This piece carries a small peristaltic pump on an instrument panel, which lies against its rear; 1,000 are needed a year, and they are wiped with ethanol. From the motor's axis on the front face (x right, y up, z forward), a NEMA 17 motor sits behind (four M3 screws from the front on a 31 mm square, pilot 22 x 2 mm), four countersunk M4 panel screws enter from the front at x ±21, y ±29, and M3 countersunk screws from behind hold an 8 mm post at (7.5, 28.3) and an 8 mm pillar foot at (-8.25, -25.6), flush with the rear. It also holds a soft tube's two ends at y ±20, z 12.5, put in from the front, with stops 6 mm across bearing at x 31.5 and necks 4.8 mm across and 2.5 mm long behind them, while forward pushes of 50 N, acting well to one side of their axes, put up to 1.6 N m on the post and 2.7 N m on the pillar, within a space 75 wide and 85 high.

Everything sits on one face except the tube's ends, which need a wall at right angles. That is an L, cut by laser and bent from 304 sheet, with no tool to pay for.

The sheet is 2.5 mm, the length of the tube's necks. It also hides the 2 mm pilot, and under the M4 countersinks it keeps a land of 0.75 mm. The plate is 63 x 74 mm, and the flange reaches 19.5 mm forward.

The two slots are open to the front and 4 mm wide, so they pinch the 4.8 mm necks; their mouths are rounded by 2 mm to lead the tube in. The pilot hole is 22.3 mm, which leaves the countersunk screws free to centre the motor.

The bend's inside radius is one thickness. The nearest countersinks end 1.5 mm short of it, and I drill those holes after bending so that they stay round.

The part in FreeCAD (millimetres):

```python
"""Bracket."""

import math

import FreeCAD as App
import Part
from FreeCAD import Vector

M3_CLEAR = 3.4
M3_SINK = 6.8
MOTOR_HOLES = 31
PILOT_D = 22
PLATE_W, PLATE_H, SHEET, FLANGE_H, CORNER_R = 63, 74, 2.5, 19.5, 5
BEND_R = SHEET
MOUNT_X, MOUNT_Y, MOUNT_D, MOUNT_SINK = 42, 58, 4.5, 8  # for the instrument's M4 countersunk screws, DIN 7991
SLOT_PITCH, SLOT_W, SLOT_Z, MOUTH_R = 40, 4, 12.5, 2
PILOT_HOLE = PILOT_D + 0.3
LUG_X = -8.25
PIVOT = (LUG_X, -25.6)
POST = (7.5, 28.3)
FLANGE_X = PLATE_W / 2
MOTOR_PLACES = [(x * MOTOR_HOLES / 2, y * MOTOR_HOLES / 2) for x in (-1, 1) for y in (-1, 1)]
MOUNT_PLACES = [(x * MOUNT_X / 2, y * MOUNT_Y / 2) for x in (-1, 1) for y in (-1, 1)]


def bracket_corners(part, at):
    return [e for e in part.Edges if abs(e.Length - SHEET) < 0.01 and at(e.CenterOfMass)]


def bend_arc(radius):
    x, y, z = FLANGE_X - SHEET - BEND_R, -PLATE_H / 2, BEND_R
    d = radius * math.sqrt(0.5)
    return Part.Arc(Vector(x, y, z - radius), Vector(x + d, y, z - d), Vector(x + radius, y, z)).toShape()


def slot(y):
    r = SLOT_W / 2
    top = FLANGE_H + SLOT_W
    a = Vector(FLANGE_X, y - r, top)
    b = Vector(FLANGE_X, y - r, SLOT_Z)
    c = Vector(FLANGE_X, y + r, SLOT_Z)
    d = Vector(FLANGE_X, y + r, top)
    outline = Part.Wire([
        Part.makeLine(a, b),
        Part.Arc(b, Vector(FLANGE_X, y, SLOT_Z - r), c).toShape(),
        Part.makeLine(c, d),
        Part.makeLine(d, a),
    ])
    return Part.Face(outline).extrude(Vector(-SHEET, 0, 0))


def countersunk_hole(start, direction, hole_d, sink_d):
    """Hole through the sheet with a 90 degree countersink at its start."""
    hole = Part.makeCylinder(hole_d / 2, SHEET, start, direction)
    sink = Part.makeCone(sink_d / 2, hole_d / 2, (sink_d - hole_d) / 2, start, direction)
    return hole.fuse(sink)


# Plate and flange, bent from one sheet
y0 = -PLATE_H / 2
inner = bend_arc(BEND_R)
outer = bend_arc(BEND_R + SHEET)
bend_x = FLANGE_X - SHEET - BEND_R
section = Part.Wire([
    Part.makeLine(Vector(-FLANGE_X, y0, -SHEET), Vector(bend_x, y0, -SHEET)),
    outer,
    Part.makeLine(Vector(FLANGE_X, y0, BEND_R), Vector(FLANGE_X, y0, FLANGE_H)),
    Part.makeLine(Vector(FLANGE_X, y0, FLANGE_H), Vector(FLANGE_X - SHEET, y0, FLANGE_H)),
    Part.makeLine(Vector(FLANGE_X - SHEET, y0, FLANGE_H), Vector(FLANGE_X - SHEET, y0, BEND_R)),
    inner,
    Part.makeLine(Vector(bend_x, y0, 0), Vector(-FLANGE_X, y0, 0)),
    Part.makeLine(Vector(-FLANGE_X, y0, 0), Vector(-FLANGE_X, y0, -SHEET)),
])
p = Part.Face(section).extrude(Vector(0, PLATE_H, 0))
p = p.makeFillet(CORNER_R, bracket_corners(p, lambda c: c.x < 0.01 - FLANGE_X or c.z > FLANGE_H - 0.01))

# Slots, open at the flange's front edge
for y in (-SLOT_PITCH / 2, SLOT_PITCH / 2):
    p = p.cut(slot(y))
p = p.makeFillet(MOUTH_R, bracket_corners(p, lambda c: c.z > FLANGE_H - 0.01 and abs(c.y) < SLOT_PITCH / 2 + SLOT_W))

# Holes in the plate
p = p.cut(Part.makeCylinder(PILOT_HOLE / 2, SHEET, Vector(0, 0, -SHEET)))
for x, y in MOUNT_PLACES:
    p = p.cut(countersunk_hole(Vector(x, y, 0), Vector(0, 0, -1), MOUNT_D, MOUNT_SINK))
for x, y in MOTOR_PLACES:
    p = p.cut(countersunk_hole(Vector(x, y, 0), Vector(0, 0, -1), M3_CLEAR, M3_SINK))
for x, y in (POST, PIVOT):
    p = p.cut(countersunk_hole(Vector(x, y, -SHEET), Vector(0, 0, 1), M3_CLEAR, M3_SINK))

result = p.removeSplitter()
Part.show(result)
```
